Marketing wants a raised accent on the outside of the robot's right upper arm, to break up a plain tube. Only the right arm gets one.

The tube is painted plastic, 86 mm across and upright. Measured down from the shoulder axis, it is free on that side from 45 to 120 mm, except for a decorative groove that starts at 105 mm and should stay visible. The tube's wall is 2.5 mm thick with a motor behind it, so please don't put screws through it.

Stay within 13 mm of the tube's surface, so that the accent doesn't become the robot's widest point. That is the elbow, which reaches 14 mm further out than the tube. The accent carries no load but will be brushed in passing. 100 a year.

No screws may go through the tube, so the pad is bonded, and its back is hollowed to the tube's curve at 86.1 mm diameter. That gives an even, thin layer of adhesive.

The pad is 22 mm wide and about 45 mm long. It lies between 56 and 102 mm below the shoulder axis, which leaves the groove in view. It stands 9 mm proud, inside the 13 mm allowed. Its upper and lower outside corners have 5 mm radii, so that a sleeve slides off upward or downward. The two upright outside edges, in front and behind, stand about 10 mm off the tube, and a passing sleeve meets them first. It could catch on square ones, so they have 4 mm radii, which run on round the corners to the tube.

At 100 a year, and one to a robot, a mould has no case. I print it in PA12 and paint it in its own colour before it goes on, which saves masking the arm.

CAD program (CadQuery, mm):

```python
"""Arm pad. On the outside of the right upper arm."""

import cadquery as cq

SLEEVE_R = 43

pad = (
    cq.Workplane("XZ")
    .polyline([(-SLEEVE_R + 6, -102), (-SLEEVE_R - 9, -100), (-SLEEVE_R - 9, -58), (-SLEEVE_R + 6, -56)])
    .close()
    .extrude(11, both=True)
    .faces("<X").edges("|Y").fillet(5)
    .faces("<X").edges("|Z").fillet(4)  # the upright outside edges; it runs on round the corners to the tube
)
sleeve = cq.Workplane("XY", origin=(0, 0, -120)).circle((2 * SLEEVE_R + 0.1) / 2).extrude(80)

result = pad.cut(sleeve)
```
